This shaft carries the worm that tilts a robot's slide. Distances run along its axis from the motor's front face, mm.

- Motor shaft: hexagon, 7 across flats, reaching to 18. It gives 0.77 N m at stall and must never feel thrust.
- Worm: bore 8, from 23 to 56, with an M4 set screw at 51.5.
- Spacer on the shaft: from 56 to 61, between worm and ball bearing. It keeps worm and shaft from sliding away from the motor.
- Ball bearing, bore 8: inner ring from 61 to 66.
- Thrust ball bearing, bore 8: from 70 to 75, seated on the side towards the motor.
- The slide's weight pushes the worm towards the motor, with up to 470 N at stall.
- The thrust bearing mustn't be clamped tight when the shaft is fastened.
- Indoors, greased, a few hours of running a year. One shaft a year.

Thrust and torque need separate paths. The worm presses on a 16 mm head, the shaft carries the pull to its far end, and a screw with a washer hangs it on the thrust bearing. An M4 thread bears 470 / 8.8 = 53 MPa, which stainless 303 and a steel screw take easily.

The head has a broached hexagon socket, 7.1 across flats and 7.5 deep. The motor's shaft enters it by 6.5 mm and slides freely, so it passes torque only. A round hole drilled 9 mm deep first gives the broach's chips somewhere to go.

The shaft is turned to 7.98 mm for a sliding fit in worm and bearings. It ends at 75.3, so the washer tightens on the shaft and leaves the thrust bearing 0.3 mm of end play. A flat from 47.5 to 55.5 takes the worm's set screw.

CAD program (build123d, mm):

```python
"""Worm shaft."""

from functools import cache
from build123d import *

THREAD_DEPTH, TAP_DRILL, TAP_DRILL_DEPTH = 11, 3.3, 14  # blind M4 in metal
EDGE, LEAD_IN, HEX_LEAD_IN = 0.5, 0.4, 0.8  # chamfers on shaft ends and at bores
SHAFT, FLAT = 8, 3.5  # shaft diameter, and axis to flat; the motor's shaft has six flats, 7 across
HEX_BROACH = 2 * FLAT + 0.1
SLIP = 0.02
THRUST_WIDTH = 5
WORM_MID, WORM_LENGTH, WORM_HUB, WORM_HUB_LENGTH = 35, 24, 16, 9  # from the motor's face
WORM_FOOT, WORM_TOP = WORM_MID - WORM_LENGTH / 2, WORM_MID + WORM_LENGTH / 2 + WORM_HUB_LENGTH
WORM_START, WORM_SOCKET, WORM_SOCKET_DRILL = 11.5, 7.5, 9  # the motor's shaft slides in the socket, and takes no thrust
WORM_BLOCK = 8
WORM_BEARING = 62
WORM_SCREW = WORM_TOP - WORM_HUB_LENGTH / 2
WORM_END_PLAY = 0.3
THRUST_TOP = WORM_BEARING + WORM_BLOCK + THRUST_WIDTH
WORM_END = THRUST_TOP + WORM_END_PLAY  # proud of the thrust bearing, so that the end screw tightens its washer on the shaft and not through the balls
WORM_FLAT = (WORM_SCREW - 4, WORM_SCREW + 4)
UP = Rot(0, 0, 0)
DOWN = Rot(180, 0, 0)


def at(x, y, z, way=UP):
    return Pos(x, y, z) * way


def block(x0, x1, y0, y1, z0, z1, mode=Mode.ADD):
    with Locations((min(x0, x1), min(y0, y1), min(z0, z1))):
        Box(abs(x1 - x0), abs(y1 - y0), abs(z1 - z0), align=Align.MIN, mode=mode)


def bore(places, d, depth):
    with Locations(*places):
        Cylinder(d / 2, depth, align=(Align.CENTER, Align.CENTER, Align.MAX), mode=Mode.SUBTRACT)


def blind_threads(places):
    bore(places, 4, THREAD_DEPTH)
    bore(places, TAP_DRILL, TAP_DRILL_DEPTH)


def lead_in(places, d, size=LEAD_IN):
    with Locations(*places):
        Cone(d / 2, d / 2 + size, size, align=(Align.CENTER, Align.CENTER, Align.MAX), mode=Mode.SUBTRACT)


def hex_socket(top, across, depth):
    with BuildSketch(Plane.XY.offset(top)) as socket:
        RegularPolygon(across / 2, 6, major_radius=False)
    extrude(socket.sketch, -depth, mode=Mode.SUBTRACT)


def hex_bore(bottom, top, across=HEX_BROACH):
    hex_socket(top, across, top - bottom)
    lead_in([at(0, 0, bottom, DOWN)], across, HEX_LEAD_IN)


def shaft_flat(start, end):
    block(-SHAFT / 2, SHAFT / 2, FLAT, SHAFT / 2 + 0.5, start, end, Mode.SUBTRACT)


def outline(points, plane=Plane.XZ):
    with BuildSketch(plane) as shape:
        Polygon(*points, align=None)
    return shape.sketch


def rod_section(d, start, end, edge=EDGE):
    return [(0, start), (d / 2 - edge, start), (d / 2, start + edge), (d / 2, end - edge), (d / 2 - edge, end), (0, end)]


@cache
def make_worm_shaft():
    """The slide's weight presses the worm on its head, and it hangs by its end screw on the thrust bearing."""
    with BuildPart() as shaft:
        revolve(outline(rod_section(SHAFT - SLIP, WORM_START, WORM_END)), Axis.Z)
        revolve(outline([*rod_section(WORM_HUB, WORM_START, WORM_FOOT)[:3], (WORM_HUB / 2, WORM_FOOT), (0, WORM_FOOT)]), Axis.Z)
        hex_bore(WORM_START, WORM_START + WORM_SOCKET)
        bore([at(0, 0, WORM_START, DOWN)], 2 * FLAT, WORM_SOCKET_DRILL)
        shaft_flat(*WORM_FLAT)
        blind_threads([at(0, 0, WORM_END)])
    return shaft.part


result = make_worm_shaft()
```
